Single-acting hydraulic lift cylinder, upright, oil below the piston and vented air above.

Requirements for the piston, with its lower face as datum:
- Runs in a honed 50 mm bore.
- The room between the cylinder's foot and its gland is 675 long. The stroke is 625, and the piston itself is the stop at both ends.
- Carries a 40 x 50 x 7 lip seal and a split guide ring, 47 x 50 x 9.8.
- The rod is 35 mm, with an M24 x 2 end 28 long and a flat shoulder that bears on the piston.
- Pressure up to 165 bar, so 32 kN on the rod.
- No oil may reach the upper side.
- 1,000 a year, running in hydraulic oil.

The length follows from the stops: 675 less 625 leaves 50 mm. Every feature is round about one axis, so the piece is turned from free-cutting steel bar. It runs in oil and stays uncoated.

The body is 49.84 mm, 0.08 clear of the bore on each side, so the guide ring touches and the steel doesn't. The seal's groove begins 7 mm from the oil side and is 7.4 wide, on a floor of 40. The guide ring sits above it in a groove 10 wide.

The rod's thread is blind. A through thread would be a leak path along its flanks. It is 30 deep, and the tap drill's point still leaves over 7 mm of steel towards the oil. The rod's shoulder presses on a ring of about 400 mm²: 32 kN gives 80 MPa. Both ends are chamfered by 1 mm.

The model, in OpenSCAD:

```openscad
// Piston. Its thread is blind, so that no oil passes along it.

$fn = 96;

BORE = 50;
PISTON_H = 50;
ROD_THREAD = [24, 2];
ROD_STUB = 28;

PISTON_SEAL = [40, 7];
GUIDE_RING = [47, 10];
PISTON_SEAL_Z = 7;
GUIDE_RING_Z = 22;

r = BORE / 2 - 0.08;
eps = 0.01;

// A body of revolution about z, from its half section [radius, z].
module turned(points) {
    rotate_extrude() polygon(points);
}

// A blind thread that runs down from z = 0, with the tap drill's hole and point beneath it.
module tapped(size, depth, pitch) {
    core = (size - pitch) / 2;
    bottom = -depth - 3 * pitch;
    turned([
        [0, eps], [size / 2, eps], [size / 2, -depth], [core, -depth],
        [core, bottom], [0, bottom - core * tan(31)]
    ]);
}

function slot(z, d, width) = [[r, z], [d / 2, z], [d / 2, z + width], [r, z + width]];

difference() {
    turned(concat(
        [[0, 0], [r - 1, 0], [r, 1]],
        slot(PISTON_SEAL_Z, PISTON_SEAL[0], PISTON_SEAL[1] + 0.4),
        slot(GUIDE_RING_Z, GUIDE_RING[0], GUIDE_RING[1]),
        [[r, PISTON_H - 1], [r - 1, PISTON_H], [0, PISTON_H]]
    ));
    translate([0, 0, PISTON_H])
        tapped(ROD_THREAD[0], ROD_STUB + 2, ROD_THREAD[1]);
}
```
